Back cover for a micro servo; 3,000 a year, with its tooling also used for servos sold alone. Depths are from the seam with the middle case, lengths from mid-case.

- Middle case: outline 22.8 × 11.8 mm, walls 0.9 mm.
- Circuit board: 11.4 × 9.6 mm, from −9.7 to +1.7. It rests against the middle case, and its rear face is 0.6 mm inside the seam. This cover must keep it there.
- Motor at +6.05: 10 mm round with 8 mm flats. Its end is 3.1 mm deep, with a 4 mm boss to 3.7 mm and solder tags to 4.3 mm, 3.4 mm to each side. It must not back out.
- Four 1.2 × 20 mm pan head screws at (±10.2, ±4.7), heads 2.3 mm across. They need to reach 15.2 mm beyond the seam.
- Lead grommet: notch 5 × 2.4 mm, centred on the seam at the −11.4 end.

The cover has to close the case and trap two loose things, the board and the motor. It does both with ribs and a post, so no further fasteners are needed. All of them stand in the line of draw of a simple PA6 moulding, parted at its rim.

Four ribs rise 0.4 mm past the seam. They stop 0.2 mm behind the board, and they also enter the middle case and locate the cover. A post of 1.6 mm diameter ends 0.2 mm behind the motor's boss.

The cover is 5.5 mm deep with a 0.8 mm floor, which leaves 0.4 mm behind the solder tags. The screw heads sit in corner notches 0.7 mm deep. That puts their seats 4.8 mm from the seam, so the 20 mm screws reach 15.2 mm beyond it. Pads inside keep 0.8 mm of plastic under each head. The heads still stand 0.3 mm proud.

The model, in CadQuery:

```python
"""Bottom cover. X = 0 is mid-case. The seam lies at Z = -14.5, and depths run from there toward -Z, to the cover's back at Z = -20."""

import math
import cadquery as cq

CASE_L, CASE_W, CASE_R = 22.8, 11.8, 1.2
Z_BOTTOM = -20
Z_LOWER_SEAM = -14.5
EDGE_R = 0.4
WALL = 0.8
MIDDLE_WALL = 0.9
INNER_R = 0.3
POST_BLEND_R = 0.5
DRAFT, LONG_DRAFT = 1, 0.5  # degrees
PLAY = 0.1
FLOAT = 0.2
CASE_SCREW_X, CASE_SCREW_Y = CASE_L / 2 - CASE_R, CASE_W / 2 - CASE_R
HEAD_NOTCH_R = 1.4
HEAD_NOTCH_H = 0.7
CASE_HOLE_D = 1.35
POST_R = 1.25
Z_UNDER_DECK = -5.6
RIB_T, RIB_IN, RIB_X = 0.7, 0.7, -7.2  # ribs that trap the board and locate the bottom cover
CENTRES = [5.55, 6, 6, 6]  # shaft distances in the servo's gear train; the first and last place the motor
OUTPUT_X = -5.5
PIN_X = OUTPUT_X + CENTRES[3]
MOTOR_X = PIN_X + CENTRES[0]
MOTOR_D = 10
MOTOR_FLATS = 8
MOTOR_L = 12
MOTOR_NOSE_H = 0.6
BOARD_X1 = 1.7
BOARD_T = 0.8
CORE_D = 1.2
Z_BOARD = Z_LOWER_SEAM + CORE_D / 2 + BOARD_T  # the cores lie flat on their pads
NOTCH_W = 5
NOTCH_H = 2.4


def lean(height, degrees):
    """How far a drafted wall moves in over that height."""
    return height * math.tan(math.radians(degrees))


def level(z, x=0):
    return cq.Workplane("XY", origin=(x, 0, z))


def case_corners(z):
    return level(z).rarray(2 * CASE_SCREW_X, 2 * CASE_SCREW_Y, 2, 2)


def case_outline(inset=0.0):
    return cq.Sketch().rect(CASE_L - 2 * inset, CASE_W - 2 * inset).vertices().fillet(CASE_R - inset)


def case_room(mouth, end, wall):
    """The drafted hollow of a case part from its open side, which leaves four corner posts for the screws."""
    posts = (
        case_corners(end)
        .circle(POST_R + lean(abs(end - mouth), LONG_DRAFT))
        .extrude(mouth - end, taper=LONG_DRAFT)
    )
    return (
        level(mouth)
        .placeSketch(case_outline(wall))
        .extrude(end - mouth, taper=LONG_DRAFT)
        .cut(posts)
        .edges("not(<Z or >Z)")
        .fillet(POST_BLEND_R)
        .faces("<Z")
        .edges()
        .fillet(INNER_R)
    )


def motor_outline(more=0.0):
    return (
        cq.Sketch()
        .circle(MOTOR_D / 2 + more)
        .rect(MOTOR_FLATS + 2 * more, 2 * MOTOR_D, mode="i")
    )


def side_ribs(z, xs, outer, inner):
    """A rib on both long walls at each x, between two insets from the case's side."""
    y = (CASE_W - outer - inner) / 2
    return level(z).pushPoints([(x, side * y) for x in xs for side in (-1, 1)]).rect(RIB_T, inner - outer)


floor = Z_BOTTOM + WALL
cover = (
    level(Z_LOWER_SEAM)
    .placeSketch(case_outline())
    .extrude(Z_BOTTOM - Z_LOWER_SEAM, taper=DRAFT)
    .faces("<Z")
    .edges()
    .fillet(EDGE_R)
    .cut(case_room(Z_LOWER_SEAM, floor, MIDDLE_WALL))
)

# pads behind the notches
pads = (
    case_corners(floor)
    .circle(HEAD_NOTCH_R + WALL)
    .extrude(HEAD_NOTCH_H)
    .intersect(level(floor).placeSketch(case_outline(WALL / 2)).extrude(HEAD_NOTCH_H))
)
cover = cover.union(pads)

# Four ribs trap the board and enter the middle case as pilots
for top, inset in ((Z_LOWER_SEAM, WALL / 2), (Z_BOARD - BOARD_T - FLOAT, MIDDLE_WALL + PLAY)):
    ribs = side_ribs(floor, (RIB_X, BOARD_X1 - RIB_T / 2), inset, MIDDLE_WALL + PLAY + RIB_IN)
    cover = cover.union(ribs.extrude(top - floor, taper=LONG_DRAFT))

# The motor's end cap stands in a recess, and a post keeps it from backing out
cover = cover.cut(
    level(Z_LOWER_SEAM, MOTOR_X)
    .placeSketch(motor_outline(1.5 * PLAY))
    .extrude(Z_UNDER_DECK - MOTOR_L - FLOAT - Z_LOWER_SEAM)
)
cover = cover.union(
    level(floor, MOTOR_X)
    .circle(WALL)
    .extrude(Z_UNDER_DECK - MOTOR_L - MOTOR_NOSE_H - FLOAT - floor, taper=DRAFT)
)

# Corner notches for the screw heads
cover = cover.cut(
    level(Z_BOTTOM)
    .rarray(2 * (CASE_SCREW_X + HEAD_NOTCH_R), 2 * (CASE_SCREW_Y + HEAD_NOTCH_R), 2, 2)
    .rect(4 * HEAD_NOTCH_R, 4 * HEAD_NOTCH_R)
    .extrude(HEAD_NOTCH_H)
    .edges("|Z")
    .fillet(HEAD_NOTCH_R)
)
cover = cover.cut(case_corners(0).circle(CASE_HOLE_D / 2).extrude(Z_BOTTOM))
cover = cover.cut(level(Z_LOWER_SEAM, -CASE_L / 2).box(4 * WALL, NOTCH_W, NOTCH_H))

result = cover
```
